- Holds up one end of a sheet lid over the electrical bay of an automated vehicle.
- Stands on a steel frame tube 40 mm wide. Datum: the middle of the tube's top face, x toward the vehicle's outside, y along the tube.
- The lid's underside is 173 mm above the tube. Its two M5 screws come down at x 12, y ±55.
- The lid's folded rims leave 176 mm of room along y.
- Load: the 5 kg lid, and a fitter leaning on it with 500 N, all on one stand at worst.
- The lid comes off for service, so its threads are used again and again.
- Indoors; 120 a year.

A lid on two screws needs a flat top, a flat foot and something between them. One strip of S235, laser-cut and bent twice to a channel, gives all three without a weld of its own. The foot is then welded to the tube.

The sheet is 5 mm thick, so the M5 threads can be tapped straight into it with a full diameter of engagement. Strength follows easily: the fitter and the lid together, 550 N, act 25.5 mm from the middle of the web, and a section 160 × 5 mm sees 21 MPa.

The length of 160 mm carries both screws with 25 mm beyond each, and clears the lid's rims by 8 mm at each end. The flanges are 40 mm deep. With bends of 5 mm inside radius, the screws land on flat metal, 12 mm from the free edge.

CAD program (build123d, mm):

```python
"""Lid stand."""

from functools import cache
from build123d import *

LID_TOP = 385
LID_T = 2
LID_SCREW_X = 372
LID_SCREW_DY = 55
STAND_L, STAND_W, STAND_T = 160, 40, 5
TUBE_H = 80
FRAME_Z = 130
FRAME_TOP = FRAME_Z + TUBE_H
INNER_X = 360
X = Vector(1, 0, 0)
Z = Vector(0, 0, 1)
SIDES = (-1, 1)


def block(xs, ys, zs, mode=Mode.ADD):
    """A box between limits."""
    with Locations((sum(xs) / 2, sum(ys) / 2, sum(zs) / 2)):
        Box(abs(xs[1] - xs[0]), abs(ys[1] - ys[0]), abs(zs[1] - zs[0]), mode=mode)


def across(size):
    return -size / 2, size / 2


def boss(d, span, at=((0, 0),), axis="z", mode=Mode.ADD):
    """Cylinders along an axis over a span; at holds the two other coordinates, in the order x, y, z."""
    mid = sum(span) / 2
    points = [{"x": (mid, u, v), "y": (u, mid, v), "z": (u, v, mid)}[axis] for u, v in at]
    with Locations(*points):
        Cylinder(d / 2, abs(span[1] - span[0]), rotation={"x": (0, 90, 0), "y": (90, 0, 0), "z": (0, 0, 0)}[axis], mode=mode)


def holes(d, span, at=((0, 0),), axis="z"):
    boss(d, span, at, axis, Mode.SUBTRACT)


def outline(points, radius=0, plane=Plane.XY):
    """A closed sketch; a third number on a point is that corner's radius."""
    with BuildSketch(plane) as sketch:
        with BuildLine():
            Polyline(*[p[:2] for p in points], close=True)
        make_face()
        for p in points:
            if r := p[2] if len(p) > 2 else radius:
                fillet(sketch.vertices().sort_by_distance((p[0], p[1], 0))[0], r)
    return sketch.sketch


def flange(start, out, up, width, reach, t, r=None, wider=0):
    """A 90 degree fold from the middle of a sheet's edge, on its hollow side: the sheet runs on along out and turns toward up, to reach beyond that side."""
    r = r or t
    plane = Plane(start, x_dir=out, z_dir=out.cross(up))
    with BuildSketch(plane) as bend:
        with Locations((0, r)):
            Circle(r + t)
            Circle(r, mode=Mode.SUBTRACT)
            Rectangle(r + t, r + t, align=(Align.MIN, Align.MAX), mode=Mode.INTERSECT)
    extrude(bend.sketch, width / 2, both=True)
    if reach > r:
        extrude(outline([(r, r), (r + t, r), (r + t, reach), (r, reach)], plane=plane), width / 2 + wider, both=True)


@cache
def make_lid_stand():
    """x = 0 is the back of the web, which stands 16 mm inward of the tube's middle; z = 0 is the tube's top face."""
    with BuildPart() as p:
        t, high = STAND_T, LID_TOP - LID_T - FRAME_TOP
        block((0, t), across(STAND_L), (2 * t, high - 2 * t))
        flange((t, 0, 2 * t), -Z, X, STAND_L, STAND_W - t, t)
        flange((t, 0, high - 2 * t), Z, X, STAND_L, STAND_W - t, t)
        holes(5, (high - t, high), [(LID_SCREW_X - INNER_X + STAND_W / 2 - 4, s * LID_SCREW_DY) for s in SIDES])
    return p.part


result = make_lid_stand()
```
